A slow, heavily loaded gear turns on a fixed, hardened Ø2 pin between a floor at height 0 and a ceiling at 10.4 mm. It takes 1.1 N·m from a 47-tooth wheel, 2.8 mm thick, which it carries from height 5.4 to 8.2, and after friction passes 0.96 N·m to a 43-tooth gear of module 0.4, shifted by -0.4, whose axis is 11 mm away and whose teeth lie at 0.3 to 5.1. A Ø13.6 wheel on another axis, 8.55 mm away, passes at height 8.5 to 10. The two meshes may push the gear against its pin with 590 N together, in grease, and side play must stay very small; 3,000 pieces a year.

At 11 mm and module 0.4 the mate leaves 12 teeth for this pinion. A shift of +0.4 avoids undercut. The teeth transmit about 400 N, so it is hobbed from 16MnCr5 and case-hardened.

The hob needs a free run, so the wheel is a separate piece. Above height 5.4 the same teeth are turned down from Ø5.92 to Ø5, and a wheel with a matching toothed hole presses on from above. The torque goes through teeth and not through friction.

The passing wheel leaves a radius of only 1.77 mm, so the top is a plain Ø3.1 neck. It carries the bore up to 10.25 mm, which leaves 0.15 mm of end float. Over the full length the mean pressure on the pin is at most 590 / (2 × 10.25) = 29 MPa. The bore is lapped to 2.012 mm after the wheel is on. A 0.2 mm collar at the bottom keeps the teeth off the floor.

CAD program (CadQuery, mm):

```python
"""Third pinion, standing on z = 0. Names that end in _Z are heights in the whole product, whose zero lies 19.2 below this gear's floor."""

import math
import cadquery as cq

EDGE = 0.25  # edge break
CEILING_Z = 29.6
WELL_FLOOR_Z = 19.2


class Gear:
    def __init__(self, module, teeth, shift, backlash):
        self.module = module
        self.teeth = teeth
        self.shift = shift
        self.backlash = backlash

    @property
    def pitch_d(self):
        return self.module * self.teeth

    @property
    def tip_d(self):
        return self.pitch_d + 2 * self.module * (1 + self.shift)

    @property
    def root_d(self):
        return self.pitch_d - 2 * self.module * (1.25 - self.shift)


class Pin:
    def __init__(self, d, hub_d):
        self.d = d
        self.hub_d = hub_d  # the plain end on which its gear stands


class Seat:
    def __init__(self, d, lead):
        self.d = d  # of the pinion's turned-down teeth
        self.lead = lead


PRESSURE_ANGLE, SHIFT, PINION_BACKLASH = 20, 0.4, 0.008
THIRD_PINION = Gear(0.4, 12, SHIFT, PINION_BACKLASH)
THIRD_FACE = 2.8
THIRD_WHEEL_Z = 24.6
LARGE_PIN = Pin(2, 4)
PIN_PLAY, GEAR_FLOAT, COLLAR = 0.012, 0.15, 0.2  # the bores are lapped to F7 once the wheels are on
LARGE_SEAT = Seat(5, 0.4)
THIRD_NECK_D = 3.1
GEAR_TOP_Z = CEILING_Z - GEAR_FLOAT


def polar(radius, degrees):
    return radius * math.cos(math.radians(degrees)), radius * math.sin(math.radians(degrees))


def gear_outline(gear, z):
    """Involute teeth, the first one on +x."""
    def involute(angle):
        return math.tan(angle) - angle

    pressure = math.radians(PRESSURE_ANGLE)
    base, root, tip = gear.pitch_d / 2 * math.cos(pressure), gear.root_d / 2, gear.tip_d / 2
    thickness = gear.module * (math.pi / 2 + 2 * gear.shift * math.tan(pressure)) - gear.backlash
    start = max(base, root)
    radii = [start + (tip - start) * (k / 5) ** 1.5 for k in range(6)]
    flank = [(r, math.degrees(thickness / gear.pitch_d + involute(pressure) - involute(math.acos(min(base / r, 1))))) for r in radii]
    foot, step = flank[0][1], 360 / gear.teeth

    outline = cq.Workplane("XY", origin=(0, 0, z)).moveTo(*polar(root, -foot))
    for k in range(gear.teeth):
        middle = k * step
        right = [polar(r, middle - half) for r, half in flank]
        left = [polar(r, middle + half) for r, half in flank]
        outline = (
            outline.lineTo(*right[0])
            .spline(right[1:], includeCurrent=True)
            .threePointArc(polar(tip, middle), left[-1])
            .spline(left[-2::-1], includeCurrent=True)
            .lineTo(*polar(root, middle + foot))
            .threePointArc(polar(root, middle + step / 2), polar(root, middle + step - foot))
        )
    return outline.close()


def wheel_seat(pinion, seat, z, length):
    """A pinion's turned-down teeth, from z up to their lead-in."""
    blank = (
        cq.Workplane("XY", origin=(0, 0, z))
        .circle(seat.d / 2)
        .extrude(length)
        .faces(">Z")
        .chamfer(seat.lead)
    )
    return gear_outline(pinion, z).extrude(length).intersect(blank)


length, teeth_top = GEAR_TOP_Z - WELL_FLOOR_Z, THIRD_WHEEL_Z - WELL_FLOOR_Z
hub = cq.Workplane("XY").circle(LARGE_PIN.hub_d / 2).extrude(COLLAR)
teeth = gear_outline(THIRD_PINION, COLLAR).extrude(teeth_top - COLLAR)
neck = cq.Workplane("XY").circle(THIRD_NECK_D / 2).extrude(length)  # the Ø13.6 wheel passes beside this neck

result = (
    hub.union(teeth)
    .union(wheel_seat(THIRD_PINION, LARGE_SEAT, teeth_top, THIRD_FACE))
    .union(neck)
    .faces("<Z")
    .workplane(origin=(0, 0, 0))
    .cskHole(LARGE_PIN.d + PIN_PLAY, LARGE_PIN.d + 2 * EDGE, 90)
)
```
